The base of a linear motor stage carries 40 magnets, 25 × 6.5 mm at 7.5 mm pitch from x −6.5 to 18.5, closes their flux (0.7 T in the gap) and bolts to a flat bed with ten M4 screws from below at x −4 and 14, y 0, ±60 and ±120, where x = 0 is the rail's centreline, y = 0 mid-length and z = 0 the bed. The stack above is drawn down with 730 N and held by M3 screws at x −10.5, y 0 to ±120 every 30 and ±155, and at x 15, y ±155, with 3 mm dowels at x −10.5, y ±135; end plates at y ±160 use M3 screws at x −4.5 and 8.5, whose 6 mm head bores must stay above z 0.1. Moving parts pass above z 3 from x 19 and above z 1.5 from x 26; we need 400 a year for clean rooms.

The plate must carry flux and hold threads, so it is S235, milled from normalised flat that stays straight when one side is cut away. Both faces are ground, and nickel keeps it from rusting.

Flux needs little: 0.7 × 7.5 / π over 5.5 mm is 0.3 T, and leakage between the magnets about doubles it. The M4 threads set the thickness. They are 3.7 mm deep with 1.05 mm of run-out, which leaves a closed floor of 0.75 mm under the magnets. The holes need flat bottoms: a 3.3 mm twist drill has a point 1 mm long, which would pierce that floor if the drill went to full depth. So the drill stops with its tip at 4.75 mm, and an end mill squares the bottom.

The end threads sit at z 3.4, above mid-thickness. At 2.75 a 6 mm head bore would break out of the end plate's lower edge; at 3.4 it ends at z 0.4.

The body is 33 mm wide. A flange 2.5 mm thick runs out to x 25.5, which leaves 0.5 mm below the moving bar and 0.5 mm beside the carriage's leg. The stack's M3 holes are tapped right through, and the dowel holes are a press fit.

The model, in CadQuery:

```python
"""Lower yoke."""

import cadquery as cq

UNC_4_40 = 2.85
PITCH = {2: 0.4, 2.5: 0.45, UNC_4_40: 0.635, 3: 0.5, 4: 0.7}
CORE = {2: 1.6, 2.5: 2.05, UNC_4_40: 2.25, 3: 2.5, 4: 3.3}
THREAD_DEPTH = 6  # of the blind holes that the stage's own screws enter
RUN_OUT = 1  # drilled beyond a blind thread
SHORT_RUN = 1.5  # the same in pitches, under the user's screws: one that is too long jams there, over a closed floor
TRACK_L, RUN = 320, 300  # RUN: length of the magnet rows, rail and scale, and between the bumpers
BACK, FRONT = -14.5, 18.5
MID_X = (BACK + FRONT) / 2
YOKE_T = 5.5
YOKE_R = 1.5
FLANGE_X, FLANGE_T, FLANGE_R = 25.5, 2.5, 6
END_L = (TRACK_L - RUN) / 2
RAIL_PITCH = 30
RAIL_HOLES = [(0, RAIL_PITCH * (i + 0.5) - RUN / 2) for i in range(RUN // RAIL_PITCH)]
STACK_X = BACK + 4
SPACER_YS = [y + RAIL_PITCH / 2 for _, y in RAIL_HOLES[:-1]]
END_YS = [s * (TRACK_L - END_L) / 2 for s in (-1, 1)]
STACK_HOLES = [(STACK_X, y) for y in SPACER_YS + END_YS]
TIE_X = 15
TIE_HOLES = [(TIE_X, y) for y in END_YS]
DOWEL_D = 3
DOWELS = [(STACK_X, y) for _, y in (RAIL_HOLES[0], RAIL_HOLES[-1])]
BED_XS, BED_DEPTH = (-4, 14), 3.7  # blind M4 from below
BED_HOLES = [(x, y) for x in BED_XS for y in SPACER_YS[::2]]
COLUMN = 6.5
LOWER_ROW = 3.4


def tapped(plane, points, d, depth, short=False):
    """Blind threads."""
    drilled = depth + (SHORT_RUN * PITCH[d] if short else RUN_OUT)
    threads = plane.pushPoints(points).circle(d / 2).extrude(depth)
    cores = plane.pushPoints(points).circle(CORE[d] / 2).extrude(drilled)
    return threads.union(cores)


def strip(front, radius, thickness):
    """A yoke from its back to a front edge with round corners."""
    return (
        cq.Workplane("XY")
        .box(front - BACK, TRACK_L, thickness, centered=(False, True, False))
        .translate((BACK, 0, 0))
        .edges("|Z and >X")
        .fillet(radius)
    )


def end_threads(z):
    end = cq.Workplane("XZ", origin=(0, TRACK_L / 2, 0))
    threads = tapped(end, [(MID_X + s * COLUMN, z) for s in (-1, 1)], 3, THREAD_DEPTH)
    return threads.union(threads.mirror("XZ"))


yoke = (
    strip(FRONT, YOKE_R, YOKE_T)
    .union(strip(FLANGE_X, FLANGE_R, FLANGE_T))
    .faces(">Z")
    .workplane(origin=(0, 0, 0))
    .pushPoints(STACK_HOLES + TIE_HOLES)
    .hole(3)
    .pushPoints(DOWELS)
    .hole(DOWEL_D)
    .cut(tapped(cq.Workplane("XY"), BED_HOLES, 4, BED_DEPTH, short=True))
    .cut(end_threads(LOWER_ROW))
)

result = yoke
```
